A quadcopter's front motor needs a leg that reaches the ground 36.7 mm below the arm's flat underside. Measure from the motor axis on that underside, with x pointing outward. The leg must also close the open bottom of the 18.4 mm motor cup and of the arm's neck. Outboard, a hollow lug 10 mm wide extends the cup to x = 11 mm, and is open below too. The neck runs inboard, turned 11 degrees from x; its edges pass 1.0 mm forward and 8.8 mm rearward of the motor axis, and it ends at a slanted seam about 18 to 23 mm inboard. Two crossed ribs, 1.3 mm thick, hang 7.9 mm down from the arm between x = 3.4 and 10 mm to locate the leg; the cross rib stands at x = 8 mm and is 7.9 mm wide at the underside, 7.4 mm at its tip. Screw bosses for 1.4 mm screws are at (-2.0, ±5.9), and a lamp with a 2.5 mm lens shines down at x = -5.4. A strip antenna, 26 x 2.6 x 0.4 mm, must stand upright inside, away from the motor wires. A hard landing brings 8 N at the foot from any side. We need 60,000 a year.

The antenna settles the form: a hollow leg in unfilled ABS, which lets radio through. A 1.0 mm plate covers cup and neck, and the stem grows out of it. At the top the stem is 8.7 x 10 mm and at the foot 6.6 x 8 mm, with walls of about 1 mm. This taper lets one core draw out upward and leaves the full 26 mm for the antenna below the locating ribs. The ribs enter the hollow with 0.12 mm of play and take the side load, so the two screws mainly hold the leg up. With 8 N sideways at the foot, the moment at the plate is 8 × 36.7 = 294 N mm; over a section modulus of about 80 mm³ that is roughly 4 MPa, low for ABS. The plate has 1.7 mm holes for the screws and a 2.6 mm one for the lens. Two plates mould the whole piece, without slides.

The part in CadQuery (millimetres):

```python
"""Landing leg right.

The origin is the arm's fold pivot, with z up: the motor axis stands at (85.4, 8.0) and the arm's underside at z = 0.4.
The brief's x is this x turned 11 degrees toward +y.
"""

import math
import cadquery as cq

WALL = 1.0
SMALL_CLEAR = 1.7
FRONT_ARM_Z = 36.3
ARM_IN = -0.8
ARM_OUT = 9.0
SEAM_AT = 67.2
SEAM_SLANT = 0.5
COVER_Z, COVER_THICK = 0.4, 1.0
MOTOR_AT = (85.4, 8.0)
CUP_D = 18.4
LEG_TURN = 11.0
LEG_TOP, LEG_FOOT = (2.3, 11.0, 5.0), (2.8, 9.4, 4.0)  # inner face, outer face, half width
LEG_SCREW_AT, LAMP_X, LAMP_D = (-2.0, 5.9), -5.4, 2.6


def outline(corners, z=0.0, inset=0.0):
    """The closed wire through rounded corners at height z, moved inward by inset."""
    points = [cq.Vector(x, y, z) for x, y, _ in corners]
    bends = []
    for k, (_, _, radius) in enumerate(corners):
        come = (points[k] - points[k - 1]).normalized()
        go = (points[(k + 1) % len(points)] - points[k]).normalized()
        turn = math.atan2(come.cross(go).z, come.dot(go))
        inward = cq.Vector(-come.y - go.y, come.x + go.x, 0).normalized()
        tip = points[k] + inward * (inset / math.cos(turn / 2))
        r = radius - math.copysign(inset, turn) if radius else 0
        reach = r * abs(math.tan(turn / 2))
        sag = math.copysign(r / math.cos(turn / 2) - r, turn)
        bends.append((tip - come * reach, tip + inward * sag, tip + go * reach))
    edges = []
    for bend, following in zip(bends, bends[1:] + bends[:1]):
        if (bend[2] - bend[0]).Length > 1e-6:
            edges.append(cq.Edge.makeThreePointArc(*bend))
        if (following[0] - bend[2]).Length > 1e-6:
            edges.append(cq.Edge.makeLine(bend[2], following[0]))
    return cq.Wire.assembleEdges(edges)


def lofted(*sections):
    """A ruled loft through sections (corners, height, inset)."""
    return cq.Solid.makeLoft([outline(*s) for s in sections], True)


SIDES = (1, -1)


def seam_x(y, gap=0.0):
    """Where the slanted seam near the arm's end crosses y."""
    return SEAM_AT - SEAM_SLANT * y + gap


NECK = [(MOTOR_AT[0], ARM_IN, 0), (MOTOR_AT[0], 14, 0), (78.6, 13, 0), (74, ARM_OUT, 5)]
NECK_PLAN = [(seam_x(ARM_IN, 0.1), ARM_IN, 0), *NECK, (seam_x(ARM_OUT, 0.1), ARM_OUT, 0)]
LEG_FRAME = cq.Location((*MOTOR_AT, 0), (0, 0, LEG_TURN))
LEG_SCREWS = [(LEG_SCREW_AT[0], s * LEG_SCREW_AT[1]) for s in SIDES]


def leg_section(inner, outer, half):
    return [(inner, -half, 1.5), (outer - 0.4, -half, 1.3), (outer + 0.2, 0, 2 * half), (outer - 0.4, half, 1.3), (inner, half, 1.5)]


def landing_leg():
    """A hollow leg on the plate that closes the arm's neck and cup from below."""
    upper, lower, ground = leg_section(*LEG_TOP), leg_section(*LEG_FOOT), -FRONT_ARM_Z

    neck = cq.Workplane("XY").add(outline(NECK_PLAN, COVER_Z, 0.1)).toPending().extrude(-COVER_THICK)
    cup = cq.Solid.makeCone(
        CUP_D / 2,
        CUP_D / 2 - COVER_THICK * math.tan(math.radians(25)),
        COVER_THICK,
        cq.Vector(*MOTOR_AT, COVER_Z),
        cq.Vector(0, 0, -1),
    )
    stem = lofted((lower, ground, 0.5), (lower, ground + 0.5, 0), (upper, COVER_Z, 0))
    hollow = lofted((lower, ground + WALL + 0.2, WALL), (upper, COVER_Z + 0.1, WALL - 0.05))
    holes = (
        cq.Workplane(cq.Plane(LEG_FRAME))
        .pushPoints([(LAMP_X, 0)])
        .circle(LAMP_D / 2)
        .pushPoints(LEG_SCREWS)
        .circle(SMALL_CLEAR / 2)
        .extrude(2, both=True)
    )
    return (
        neck.union(cq.Workplane(obj=cup))
        .union(cq.Workplane(obj=stem.moved(LEG_FRAME)))
        .cut(cq.Workplane(obj=hollow.moved(LEG_FRAME)))
        .cut(holes)
    )


result = landing_leg()
```
